Inside a robot's plastic head, a metal bar holds the touch screen against its gasket, and one of these pieces joins each end of the bar to the head's side wall. Take as datum the line where the wall's inner face meets the plane of the screen's back. The bar lies behind that plane, with two 6.6 mm holes for M5 screws 28 mm in from the line and 44 mm apart along it. The wall runs on from the line, away from the front, and leans outward 4.8° from square to the plane. The screws go in from behind, and nobody can hold a nut in front. A 100 N push on the screen reaches each side as 50 N, pulling the bar backward. The robot works indoors; 400 pieces are needed a year.

With the wall leaning outward, a square angle would touch it along one edge only. I fold the bracket to 94.8°, so its 35 mm leg lies flat on the wall and can be bonded over its 70 mm length. The head then shows no screws outside.

The other leg reaches 42 mm inward, in front of the bar. It has two 6.4 mm holes for M5 self-clinching nuts, which stay in place when the screws come from behind. The holes lie symmetrically, so one piece serves both sides.

It is 2 mm mild steel, laser cut, bent once and zinc plated. A 50 N pull at the nuts bends the flange with 50 × 28 = 1.4 N m. On 70 × 2²/6 = 47 mm³ that is 30 MPa.

The part in FreeCAD (millimetres):

```python
"""Screen bracket. Bonded to the head's wall in a jig that sets the squeeze of the screen's gasket."""

from math import asin, cos, radians, sin, tan

import FreeCAD as App
import Part
from FreeCAD import Vector

TAPER = 6.5
BROW_ANGLE = 48
BRACKET_T = 2
SCREEN_BRACKET_L, SCREEN_BRACKET_LEG, SCREEN_BRACKET_FLANGE, SCREEN_NUT = 70, 35, 42, (28, 22)
CLINCH_HOLE = {4: 5.4, 5: 6.4}

BEHIND = Vector(0, 1, 0)
SIDES = (-1, 1)

lean = asin(sin(radians(TAPER)) * sin(radians(BROW_ANGLE)))
splay = tan(lean)

# The section of the bent sheet, at the bracket's low end
z = -SCREEN_BRACKET_L / 2
inside, outside = BRACKET_T, 2 * BRACKET_T  # bend radii
across = Vector(cos(lean), sin(lean), 0)  # through the leg's thickness
middle = Vector(-cos(radians(45) + lean / 2), -sin(radians(45) + lean / 2), 0)  # from the bend's centre to mid-bend
centre = Vector((outside - inside * sin(lean)) / cos(lean), inside, z)
tip = Vector(-SCREEN_BRACKET_LEG * splay, SCREEN_BRACKET_LEG, z)

outer_leg, outer_flange = centre - across * outside, centre - BEHIND * outside
inner_leg, inner_flange = centre - across * inside, centre - BEHIND * inside
outer_end = Vector(SCREEN_BRACKET_FLANGE, -BRACKET_T, z)
inner_end = Vector(SCREEN_BRACKET_FLANGE, 0, z)
inner_tip = tip + across * BRACKET_T

section = Part.Wire([
    Part.LineSegment(tip, outer_leg).toShape(),
    Part.Arc(outer_leg, centre + middle * outside, outer_flange).toShape(),
    Part.LineSegment(outer_flange, outer_end).toShape(),
    Part.LineSegment(outer_end, inner_end).toShape(),
    Part.LineSegment(inner_end, inner_flange).toShape(),
    Part.Arc(inner_flange, centre + middle * inside, inner_leg).toShape(),
    Part.LineSegment(inner_leg, inner_tip).toShape(),
    Part.LineSegment(inner_tip, tip).toShape(),
])
bracket = Part.Face(section).extrude(Vector(0, 0, SCREEN_BRACKET_L))

for way in SIDES:
    place = Vector(SCREEN_NUT[0], -BRACKET_T, way * SCREEN_NUT[1])
    bracket = bracket.cut(Part.makeCylinder(CLINCH_HOLE[5] / 2, BRACKET_T, place, BEHIND))

result = bracket
Part.show(result)
```
